Between a robot's turret, a cycloidal reducer and its servo motor, one piece has to line up all three. This is the shoulder joint: 2,390 N m continuous, 7,100 N m peak on the reducer's case.

z = 0 is the seat of the reducer's flange; the motor lies towards −z.
- Reducer: flange Ø325, sixteen M12 on a 304 circle, body Ø284 reaching to z −40.
- Turret: seat at z −60 with a 250 mm bore and sixteen M12 threads on 304, in a recess of Ø330.
- Motor: flange face at z −70, pilot 114.3 mm, four M12 on a 200 circle at 45°, 230 mm across its corners. Its gear passes through into the reducer, and an FKM seal in the motor closes the gap round its shaft.

The reducer's grease reaches this space and must not leak. We build 40 robots a year.

All three neighbours are round and share one axis, so this is a turned ring of S355. The reducer's bore and the motor's bore can both be cut from the same side in one chucking, which keeps the motor's gear true to the reducer.

The outside is 325 mm, like the reducer's flange, and 60 mm thick between reducer and turret. Sixteen long screws pass through 13.5 mm holes and clamp it. At about 57 kN each and a friction of 0.15 they hold some 20 kN m, against the peak of 7.1.

The reducer's body enters a bore of 284.1 mm, 42 mm deep, which leaves 2 mm behind it. A 10 mm spigot of 249.8 mm centres the ring in the turret and brings the motor's face to z −70.

That leaves a floor 28 mm thick, enough for full M12 threads. The floor closes the grease space except for the motor's bore and the four threads, which the motor's pilot and screws fill but do not seal: the pilot alone has 0.05 mm of play. So the motor's flange and pilot are set in liquid gasket, and its four screws in thread locker. The reducer's flange gets liquid gasket too, inside the circle of screws, or grease would creep past the body into the sixteen holes.

CAD program (CadQuery, mm):

```python
"""Shoulder adapter."""

import cadquery as cq

PILOT = 0.2  # play of large pilots
GEAR_PILOT = 0.1  # where one sets a mesh

# Servo
MOTOR_PILOT = 114.3
MOTOR_PCD = 200
MOTOR_SCREW = 12

# Cycloidal reducer. z = 0 is the case flange's seat; the motor lies toward -z, the output toward +z.
OD = 325
PCD = 304
SCREWS = 16
CLEARANCE = 13.5
BODY = 284
SPIGOT = 40
ADAPTER = 60

SHOULDER_BORE = 250
ADAPTER_SPIGOT = 10
CHAMFER = 1

back, floor = -ADAPTER - ADAPTER_SPIGOT, -SPIGOT - 2
seat, bore = BODY + GEAR_PILOT, MOTOR_PILOT + GEAR_PILOT / 2

smallest = cq.selectors.RadiusNthSelector(0)
largest = cq.selectors.RadiusNthSelector(-1)

body = (
    cq.Workplane("XY", origin=(0, 0, back))
    .circle((SHOULDER_BORE - PILOT) / 2)
    .extrude(ADAPTER_SPIGOT)
    .union(cq.Workplane("XY", origin=(0, 0, -ADAPTER)).circle(OD / 2).extrude(ADAPTER))
    .cut(cq.Workplane("XY").circle(seat / 2).extrude(floor))
    .cut(cq.Workplane("XY").circle(bore / 2).extrude(back))
)

body = (
    body.edges(smallest).chamfer(CHAMFER)
    .edges(largest).chamfer(CHAMFER)
    .faces(">Z").edges(smallest).chamfer(CHAMFER)
    .faces("<Z").edges(largest).chamfer(CHAMFER)
)

result = (
    body.copyWorkplane(cq.Workplane("XY"))
    .polarArray(PCD / 2, 0, 360, SCREWS)
    .hole(CLEARANCE)
    .copyWorkplane(cq.Workplane("XY"))
    .polarArray(MOTOR_PCD / 2, 45, 360, 4)
    .hole(MOTOR_SCREW)
)
```
